- Purpose: to carry charging current from a brass strip, through a plastic block, to a ring terminal on the far side.
- Datum: the strip's back face. From there an 8.2 mm hole runs 23 mm through the plastic.
- An M4 x 35 screw on the same axis passes terminal and sleeve, and threads into the 8 mm thick strip.
- The ring terminal is 9 mm across and 0.8 mm thick, and lies under a 1 mm spring washer.
- 5 A at 29.4 V, for hours at a time.
- The screw's clamping force must not pass through the plastic, which would creep and loosen the joint.
- Damp air with traces of an oxidising disinfectant.
- Two in each robot, 1,000 a year.

The joint stays tight only if it is metal from end to end. The 8 mm shank is therefore 23.2 mm long, 0.2 mm more than the hole, and the flange never touches the plastic. The screw squeezes strip, sleeve, terminal and washer, and nothing else.

The flange is 10 mm across, so the 9 mm terminal lies fully on it. Its 3.5 mm thickness keeps the terminal 3.7 mm off the plastic. The whole sleeve is 26.7 mm long, and with terminal and washer that leaves 6.5 mm of screw in the strip.

Free-cutting brass turns and drills quickly from bar. Around the 4.3 mm bore 36 mm² of metal remains, about 0.05 milliohm over the length, so 5 A hardly warms it. Nickel plating protects the contact faces. A 0.3 mm chamfer leads the shank into its hole.

CAD program (FreeCAD, mm):

```python
"""Contact sleeve. Carries the charging current from strip to terminal. Its flange stands clear of the holder, so the screw clamps metal only."""

import FreeCAD as App
import Part
from FreeCAD import Vector

contact_sleeve_d = 8
contact_sleeve_bore = 4.3
contact_flange_d = 10
contact_flange_t = 3.5
contact_play = 0.2
holder_t = 26
holder_pocket = 3


def profile(points):
    points = [Vector(x, 0, z) for x, z in points]
    return Part.Face(Part.makePolygon(points + points[:1]))


def solid_of(outline):
    """The half section between an outline of (radius, z) and the axis."""
    return profile([(0, outline[0][1]), *outline, (0, outline[-1][1])])


contact_shank_l = holder_t - holder_pocket + contact_play
contact_sleeve_l = contact_shank_l + contact_flange_t
contact_sleeve_outline = [(contact_sleeve_d / 2 - 0.3, 0), (contact_sleeve_d / 2, 0.3), (contact_sleeve_d / 2, contact_shank_l), (contact_flange_d / 2, contact_shank_l), (contact_flange_d / 2, contact_sleeve_l)]

part = solid_of(contact_sleeve_outline).revolve(Vector(0, 0, 0), Vector(0, 0, 1), 360)
part = part.cut(Part.makeCylinder(contact_sleeve_bore / 2, contact_sleeve_l))

result = part
Part.show(result)
```
